Air tubes and thin leads drop out of a robot's forearm into a shallow pan, right through the loop of a toothed belt. This part walls them in so that none can touch the belt. The datum is the column's axis on the frame's flat underside, x pointing to the tail. The tubes come out of an Ø40 bore at the origin and an Ø14 hole at x = -49. M3 threads in the frame are at x = ±30. The belt runs 5 to 14 mm below the frame. Its teeth are 31 mm from the centre line at x = -73 and 16.4 mm at x = 37, in a straight line between. The pan's plate is 28 mm below the frame, with fittings on it between x = -72 and 33, whose nuts are 3 mm high. The tubes are 6 mm thick and press lightly; the leads are 2.5 and 5 mm thick. We build 300 a year.

The shape is a tapering tray hung upside down, unseen and hardly loaded. At 300 a year it does not repay a mould, so it is printed in ABS, lying on its floor, without supports.

The walls follow the belt and keep 2.5 mm from its teeth, which leaves the tubes as much room as the loop allows. They are 1.6 mm thick and 26 mm deep. That covers the belt and 12 mm beyond it, and ends 2 mm above the pan's plate, a gap that neither lead fits through. Walls of 22.5 mm would stay clear of the fittings' nuts, but would leave 5.5 mm, and a slack lead could slip out under them and rise to the belt. The deeper walls reach 1 mm below the nuts' tops, so from 24.5 mm down they have a round relief of Ø17 about each of the three nuts beside them, at (-64, -12) and (-20, ±12); it thins the wall there, to 0.5 mm at the least, but does not pierce it.

The floor is 2 mm thick and lies against the frame. It is cut open under the column's bore and has a 14 mm hole under the second outlet. Round the bore it widens to an Ø44 disc; at 2 mm thick this stays 3 mm above the belt.

Two M3 screws on the centre line hold it, put in from below.

CAD program (FreeCAD, mm):

```python
"""Lead duct. Hangs inside the loop of the first of the two belts that turn the robot's fourth axis (J4), and walls in the tubes and leads that go down to the pan"""

import math
import FreeCAD as App
import Part
from FreeCAD import Vector

CLEAR = {3: 3.4, 4: 4.5, 5: 5.5, 6: 6.6, 10: 11}


def mirrored(half):
    return [*half, *[(x, -y) for x, y in half[::-1]]]


def post(d, z0, z1, spots=((0, 0),)):
    """Round posts or bores from z0 to z1."""
    return [Part.makeCylinder(d / 2, abs(z1 - z0), Vector(x, y, min(z0, z1))) for x, y in spots]


LINK = 250


class Tooth:
    def __init__(self, pitch, cord, height):
        self.pitch = pitch
        self.cord = cord  # from the pulley's tips to the pitch line
        self.height = height


GT5, GT3 = Tooth(5, 0.57, 1.93), Tooth(3, 0.38, 1.14)


class Stage:
    """A belt stage: teeth of the driving and the driven pulley, the belt's length."""
    def __init__(self, driver, driven, length, tooth):
        self.driver = driver
        self.driven = driven
        self.length = length
        self.tooth = tooth

    def tip(self, teeth):
        return round(teeth * self.tooth.pitch / math.pi - 2 * self.tooth.cord, 2)

    @property
    def centres(self):
        free = self.length - self.tooth.pitch * (self.driver + self.driven) / 2
        step = self.tooth.pitch / math.pi * (self.driver - self.driven) / 2
        return round((free + math.sqrt(free ** 2 - 8 * step ** 2)) / 4, 1)

    @property
    def lean(self):
        """Of the belt's free runs, in radians."""
        return math.asin((self.tip(self.driven) - self.tip(self.driver)) / 2 / self.centres)


ROLL_STAGE_1 = Stage(24, 80, 564, GT3)
ROLL_STAGE_2 = Stage(16, 48, 430, GT5)  # the second J4 belt; here it only places the first belt's large pulley
COLUMN_BORE = 40
PRINTED_WALL, DUCT_X, DUCT_DEPTH, DUCT_FLOOR, DUCT_PLAY, DUCT_SPOTS = 1.6, (-73, 37), 26, 2, 2.5, [(-30, 0), (30, 0)]
NUT_RELIEF, NUT_RELIEF_Z, NUT_SPOTS = 17, -24.5, [(-64, -12), (-20, -12), (-20, 12)]  # round the nuts on the pan's plate that stand beside the walls
FLOOR_HOLE, FLOOR_HOLE_X = 14, -49
COUNTER_X = ROLL_STAGE_2.centres - LINK


def duct_block(z0, z1, inset=0):
    """Follows the teeth of the first J4 belt."""
    stage = ROLL_STAGE_1
    teeth = lambda x: (stage.tip(stage.driven) / 2 - stage.tooth.height - (x - COUNTER_X) * math.sin(stage.lean)) / math.cos(stage.lean)
    corners = mirrored([(x, teeth(x) - DUCT_PLAY - inset) for x in (DUCT_X[0] + inset, DUCT_X[1] - inset)])
    points = [Vector(x, y, z0) for x, y in corners]
    block = Part.Face(Part.makePolygon([*points, points[0]])).extrude(Vector(0, 0, z1 - z0))
    upright = [e for e in block.Edges if e.BoundBox.ZLength > 1]
    return block.makeFillet(6 - inset, upright)


part = duct_block(0, -DUCT_DEPTH)
part = part.fuse(post(COLUMN_BORE + 4, 0, -DUCT_FLOOR)).removeSplitter()
part = part.cut(duct_block(-DUCT_FLOOR, -DUCT_FLOOR - DUCT_DEPTH, PRINTED_WALL))
part = part.cut(duct_block(0, -DUCT_FLOOR, PRINTED_WALL).common(post(COLUMN_BORE, 0, -DUCT_FLOOR)))
part = part.cut(post(FLOOR_HOLE, 0, -DUCT_FLOOR, [(FLOOR_HOLE_X, 0)]))
part = part.cut(post(NUT_RELIEF, NUT_RELIEF_Z, -DUCT_DEPTH, NUT_SPOTS))
part = part.cut(post(CLEAR[3], 0, -DUCT_FLOOR, DUCT_SPOTS))

result = part.removeSplitter()
Part.show(result)
```
